A robot throws 127 mm balls up a ramp, and a tilting hood above the ramp's end turns them forward by up to 25 degrees. This is the hood's main panel.

Heights are from the arms' pivot, and widths from the middle between the arms. The arms' inner faces are 138.5 mm apart. Each carries a bracket behind the panel, with M3 screws at height 85, 13 and 21 mm in from the arm. The bracket reaches 29 mm in from the arm, and 7.5 mm above and below the screws' centres. The ramp ends at height 5, and in the upright setting the panel stands on that edge.

On the ball's side, a liner and two guide strips, which start at height 0, are held on by cable ties, 2.5 mm wide. The strips are centred 44 mm either side of the ball's path, which runs 0.25 mm right of the middle. The ties pass at heights 9.5 and 25.5.

A 75 g ball at 9.6 m/s pushes with about 33 N while it is turned. 3,000 a year.

This is a flat guide that balls hit all day, so I want something tough that needs no mould. Polypropylene sheet, 4 mm thick and laser-cut, gives that.

The panel is 135 mm wide, which leaves 1.75 mm to each arm. It runs from height 5, where it rests on the ramp, to 91, which leaves 6 mm above the screws' centres. Four 3.4 mm holes meet the brackets, and four 4 mm holes let the ties through.

It hangs from its top corners, so the worst push is at the liner's foot, and the panel bends over the brackets' lower edges, at height 77.5. If only the 27 mm of panel in front of each bracket carries it, 33 N x 77.5 mm over a section of 54.5 x 4 mm gives about 18 MPa. Polypropylene yields at about 30 MPa, so a single push is safe. Whether the panel cracks at the brackets after many thousands of hits has to be tested. Stiffness is the weaker point. Under the same push the foot could give some 5 mm if the whole width bends, and up to 13 mm if only the widths at the brackets do, when the hood leans forward off the ramp, before the liner's help is counted. Whether that spoils the aim has to be tested.

The part in FreeCAD (millimetres):

```python
"""Hood. The hood, its liner and its strips lie across along x; y runs up from the level of the pivot."""

import math
import FreeCAD as App
import Part
from FreeCAD import Vector

RAIL = 15
HALF = RAIL / 2
PANEL = 4
CORNER_HOLES = (13, 21)
PIVOT_UP = 16
CHANNEL_H = 45
WEB = 2
CROSS_L = 248
CAP_W = 40
INNER = CROSS_L / 2
OUTER = INNER + CAP_W + 2 * WEB
WHEEL_R = 45
DECK = WHEEL_R + CHANNEL_H / 2
SIDE_Y, INNER_Y = OUTER - HALF, 7  # the lane between them passes a ball of 127
POST = 225
SIDE_Z = DECK + POST + HALF
PIVOT_Z = SIDE_Z + PIVOT_UP
ARM_REACH = 111
ARM_RANGE = (50, 75)  # at the first the hood stands upright on the ramp's end
PANEL_HOLE = 3.4
TIE_HOLE = 4
TIE_SPAN = 16
RAMP_Y = 84
RAMP_W = 126
STRIP_W = 38
RAMP_TOP = 321
HOOD_TOP = 91
HOOD_TIE = 17.5
HOOD_W = 135


def polar(r, angle):
    return r * math.cos(math.radians(angle)), r * math.sin(math.radians(angle))


HOOD_UP = polar(ARM_REACH, ARM_RANGE[0])[1]
STRIP_Y = [way * (RAMP_W - STRIP_W) / 2 for way in (-1, 1)]
HOOD_Y = (INNER_Y + SIDE_Y) / 2
HOOD_SCREWS = [way * (HOOD_Y - INNER_Y - HALF - y) for way in (-1, 1) for y in CORNER_HOLES]


def hood_ties(middles):
    return [((y, HOOD_TIE + way * TIE_SPAN / 2), TIE_HOLE) for y in middles for way in (-1, 1)]


across = (-HOOD_W / 2, HOOD_W / 2)
up = (RAMP_TOP - PIVOT_Z, HOOD_TOP)
holes = [(y, HOOD_UP) for y in HOOD_SCREWS]
others = hood_ties([y + RAMP_Y - HOOD_Y for y in STRIP_Y])

panel = Part.makeBox(across[1] - across[0], up[1] - up[0], PANEL, Vector(across[0], up[0], 0))
for (x, y), d in [*[(spot, PANEL_HOLE) for spot in holes], *others]:
    panel = panel.cut(Part.makeCylinder(d / 2, PANEL + 2, Vector(x, y, -1)))

result = panel
Part.show(result)
```
